- Closes the top of a hand pump around its moving rod, keeps the oil in and guides the rod.
- Datum: top face of the cap's boss, 28 mm across. The boss has an M18 x 1 thread, open to the oil 15 mm below the datum. Anaerobic sealant seals and locks the nut in it.
- Rod: 10 mm, hard chromed, 84 mm of travel. It is sealed by a 10 x 2.5 O-ring, squeezed 10 to 30%.
- The pump's lever comes down on the nut's top at the end of each stroke. That face must lie 6 mm above the datum.
- Side load from the rod: about 350 N in work, 850 N on rare occasions.
- The nut must be removable with a spanner to change the seal.
- Oil and diesel to 60 °C; 8,000 pieces a year.

The nut is a bearing as well as a plug, so I choose brass C360, which runs well on chrome and turns quickly. It comes from 22 mm hexagon bar: turned, reamed, grooved and parted off.

The seal sits in the 6 mm head. Its groove is 14.3 mm across, which squeezes the 2.5 mm cord by about 14%. In the threaded part the same groove would leave only 1.15 mm of wall.

Below the seal, 15.3 mm of the 10.1 mm bore guides the rod, on the oil side, where it stays wet. Spread over 10 × 15.3 mm, the side load gives 2.3 MPa in work and 5.6 MPa at worst.

The threaded part is 14 mm long, with a 1.5 mm relief so that the head seats flat on the boss. That seat is bare metal and the O-ring closes only the rod, so the sealant must keep the oil out of the thread. It has to be a grade that a spanner can break loose, put on afresh at each change of seal. The flat hexagon top serves as the lever's stop.

The model, in OpenSCAD:

```openscad
// Gland nut. It holds the rod seal in its head, and guides the rod below that, in the oil.

$fn = 96;

GLAND_D = 18;
GLAND_L = 14;
GLAND_AF = 22;
GLAND_HEAD = 6;
GUIDE_D = 10.1;
ROD_GROOVE_D = 14.3;
ROD_GROOVE_W = 3.3;
ROD_GROOVE_AT = 1.3;

r = GLAND_D / 2;
root = GLAND_D / 2 - 0.7;
eps = 0.01;

module shank() {
    rotate_extrude()
        polygon([
            [0, -GLAND_L], [root, -GLAND_L], [r, 0.7 - GLAND_L], [r, -1.5],
            [root, -1.5], [root, eps], [0, eps]
        ]);
}

module head() {
    cylinder(d = GLAND_AF / cos(30), h = GLAND_HEAD, $fn = 6);
}

module rod_groove() {
    translate([0, 0, ROD_GROOVE_AT])
        cylinder(d = ROD_GROOVE_D, h = ROD_GROOVE_W);
}

module nut() {
    difference() {
        union() {
            shank();
            head();
        }
        translate([0, 0, -GLAND_L - eps])
            cylinder(d = GUIDE_D, h = GLAND_L + GLAND_HEAD + 2 * eps);
        rod_groove();
    }
}

nut();
```
